Middle gear of the drive that lifts a robot's arm. It takes the motion from a small pinion and hands it to the output gear, both of acetal, and slows it by 4 to 1.

Heights are from the top of the post that it rests on, along its own fixed pin of 2 mm steel. The driving pinion has 10 teeth, module 0.5, profile shift +0.3; its axis is 12.5 mm away and its teeth reach from −0.3 to 2.9 mm. The output gear has 40 teeth, module 0.5, profile shift −0.3, also 12.5 mm away, from 3.2 to 10.2 mm. The lid closes the space at 11.0 mm.

When a child forces the arm, a clutch slips at no more than 0.25 N m on the output gear, and our teeth must stand that every time. The box is greased. Yearly need: 200,000, two per robot.

The clutch sets the load: 0.25 N m at the output's 10 mm pitch radius is 25 N on one tooth of a 10-tooth pinion. Over the output's 7 mm width, with a form factor of 0.3, that tooth bends with 25 / (7 × 0.5 × 0.3) = 24 MPa. I choose nylon, which forgives repeated shocks and runs against acetal on both sides.

The pinion is 7.9 mm long and overlaps both faces of the output gear, so the whole width always carries. Its profile shift of +0.3 thickens the roots and leaves almost 1 mm of wall round the bore. The 40-tooth wheel sees only a quarter of the force at its teeth and is 2.5 mm wide.

Wheel and pinion are one moulding, 10.4 mm tall in 11.0 of space, so it turns freely. The bore holds 2.1 mm over the 6 mm at the pinion's end, where the load is, and then opens with draft.

The model, in CadQuery:

```python
"""Arm step gear."""

from math import acos, copysign, cos, degrees, pi, radians, sin, tan
import cadquery as cq

LEAST = 0.6
MODULE, SHIFT, BACKLASH = 0.5, 0.3, 0.1
PINION_Z = 10
ARM_STEP_Z = 40
PIN_D = 2
STEP_W = 2.5
PINION_L = 7.9


def bore(d, bottom, mouth, land):
    """A cored hole: d across over `land` from its bottom, then opening with draft toward its mouth."""
    start = bottom + copysign(land, mouth - bottom)
    wide = d / 2 + abs(mouth - start) * tan(radians(LEAST))
    return (
        cq.Workplane("XZ")
        .polyline([(0, bottom), (d / 2, bottom), (d / 2, start), (wide, mouth), (0, mouth)])
        .close()
        .revolve(360, (0, 0), (0, 1))
    )


def polar(r, angle):
    return r * cos(radians(angle)), r * sin(radians(angle))


def gear_outline(teeth, shift=0.0, module=MODULE, thin=BACKLASH / 2, top=1.0):
    """Involute teeth, 20 degrees; the first points along +x."""
    pitch, base = module * teeth / 2, module * teeth / 2 * cos(radians(20))
    tip, root = pitch + module * (top + shift), pitch - module * (1.25 - shift)

    def involute(r):
        return degrees(tan(acos(min(base / r, 1))) - acos(min(base / r, 1)))

    def half(r):
        thick = pi * module / 2 + 2 * shift * module * tan(radians(20)) - thin
        return degrees(thick / 2 / pitch) + involute(pitch) - involute(r)

    foot = max(root, base)
    middle = (foot + tip) / 2
    radial = foot - root >= 0.2
    low = foot if radial else root

    outline = cq.Workplane("XY").moveTo(*polar(root, -half(foot)))
    for k in range(teeth):
        turn = k * 360 / teeth
        if k:
            outline = outline.lineTo(*polar(root, turn - half(foot)))
        if radial:
            outline = outline.lineTo(*polar(foot, turn - half(foot)))
        outline = (
            outline.threePointArc(polar(middle, turn - half(middle)), polar(tip, turn - half(tip)))
            .lineTo(*polar(tip, turn + half(tip)))
            .threePointArc(polar(middle, turn + half(middle)), polar(low, turn + half(foot)))
        )
        if radial:
            outline = outline.lineTo(*polar(root, turn + half(foot)))
    return outline.close()


def pinion_outline():
    return gear_outline(PINION_Z, SHIFT, top=0.9)


teeth = ARM_STEP_Z
small = PINION_L

gear = gear_outline(teeth, -SHIFT).extrude(STEP_W)
gear = gear.union(pinion_outline().extrude(small).translate((0, 0, STEP_W)))
gear = gear.cut(bore(PIN_D + 0.1, STEP_W + small, -1, 6))

result = gear
```
